- Protects a 100 mm loudspeaker from fingers and knocks, lets its sound out, and is a visible face of a portable stereo.
- Datum: speaker axis and the seat's front face; mm.
- Seat: a flat plastic ring, 118 inside and 122 outside diameter.
- Front panel: a round opening of 120 diameter just in front of the seat, flaring forward. It must hide the part's rim.
- Tweeter pod: 34 diameter at its foot, narrowing to 29 at its front, which is 12.6 in front of the seat; centred 68 to one side of the axis. It cuts into the circle.
- The speaker's foremost point is 18 behind the seat.
- Must not rust or buzz; used indoors and out.
- Two in each set: 200,000 a year.

At 200,000 a year a press line suits this part: a round blank of 0.6 mm DC01 steel is drawn, trimmed, pierced and painted. The paint keeps rust off the cut edges.

The sheet is drawn into a dome 23 mm high, which is much stiffer than a flat disc of the same sheet. Its side is at most 118 mm across, so it passes the 120 mm opening with 1 mm to spare. The rim turns out to 123.4 mm and stays hidden behind the panel. It is glued to the seat. The bend at its foot has a radius of only 1 mm, so its flat starts at 120 mm and has 1 mm of seat to lie on. With a 2 mm radius and the side still at 118 mm, the flat would start at 122 mm, just where the seat ends, and touch only the seat's outer edge. A last stroke of the press sets the 1 mm radius.

Holes of 3.6 mm at 5.5 mm pitch leave 39% of the pierced area open. They stop at radius 41.5, where the steep shoulder begins. Inside that the sheet leans 4° at most, so the punches meet it nearly square.

A round notch of radius 18 clears the tweeter pod's foot by 1 mm. Between the pod's front and the dome's cut edge the gap grows to 6.4 mm: too narrow for a 12 mm test finger, but wider than the holes, so a thin stick can get in there. One shape serves both sides, turned by 180°.

CAD program (FreeCAD, mm):

```python
"""Grille. z = 0 is the front face of its rim, 0.6 in front of the seat; z points forward."""

import FreeCAD as App
import Part
from FreeCAD import Vector
from math import acos, atan2, cos, hypot, pi, radians, sin, tau

SPEAKER = (174, 115)
TWEETER = (242, 115)
GRILLE_T = 0.6

GRILLE_R, MESH_D, MESH_PITCH, NOTCH = 61.7, 3.6, 5.5, (TWEETER[0] - SPEAKER[0], 0, 36)
MESH = [(x, y) for i in range(-14, 15) for j in range(-10, 11) if hypot(x := (i + j % 2 / 2) * MESH_PITCH, y := j * MESH_PITCH * sin(radians(60))) < 41]


def normal(a, b):
    """The angle at which the line from circle a to circle b touches both."""
    (u, v, p), (s, t, q) = a, b
    return (atan2(t - v, s - u) - acos((p - q) / hypot(s - u, t - v))) % tau


def grille_form(inset):
    """The drawn shape, from the axis to the rim: its front face, or with the sheet's thickness its back."""
    foot, shoulder, dome = [(u, v, r - inset) for u, v, r in ((60, 1, -1), (40.5, 3.5, 17.5), (0, -277, 300))]
    a, b = normal(shoulder, dome), normal(foot, shoulder)
    on = lambda circle, angle: Vector(circle[0] + circle[2] * cos(angle), 0, circle[1] + circle[2] * sin(angle))
    return [
        Vector(0, 0, dome[1] + dome[2]), on(dome, (pi / 2 + a) / 2), on(dome, a),
        on(shoulder, a), on(shoulder, (a + b) / 2), on(shoulder, b),
        on(foot, b), on(foot, (b + pi / 2) / 2), on(foot, pi / 2),
        Vector(GRILLE_R, 0, -inset),
    ]


front, back = grille_form(0), grille_form(GRILLE_T)

profile = [
    Part.Arc(front[0], front[1], front[2]),
    Part.LineSegment(front[2], front[3]),
    Part.Arc(front[3], front[4], front[5]),
    Part.LineSegment(front[5], front[6]),
    Part.Arc(front[6], front[7], front[8]),
    Part.LineSegment(front[8], front[9]),
    Part.LineSegment(front[9], back[9]),
    Part.LineSegment(back[9], back[8]),
    Part.Arc(back[8], back[7], back[6]),
    Part.LineSegment(back[6], back[5]),
    Part.Arc(back[5], back[4], back[3]),
    Part.LineSegment(back[3], back[2]),
    Part.Arc(back[2], back[1], back[0]),
    Part.LineSegment(back[0], front[0]),
]
grille = Part.Face(Part.Wire([curve.toShape() for curve in profile])).revolve(Vector(0, 0, 0), Vector(0, 0, 1), 360)

notch = Part.makeCylinder(NOTCH[2] / 2, 35, Vector(NOTCH[0], NOTCH[1], -5))
mesh = [Part.makeCylinder(MESH_D / 2, 30, Vector(x, y, 0)) for x, y in MESH]

result = grille.cut(notch).cut(mesh)
Part.show(result)
```
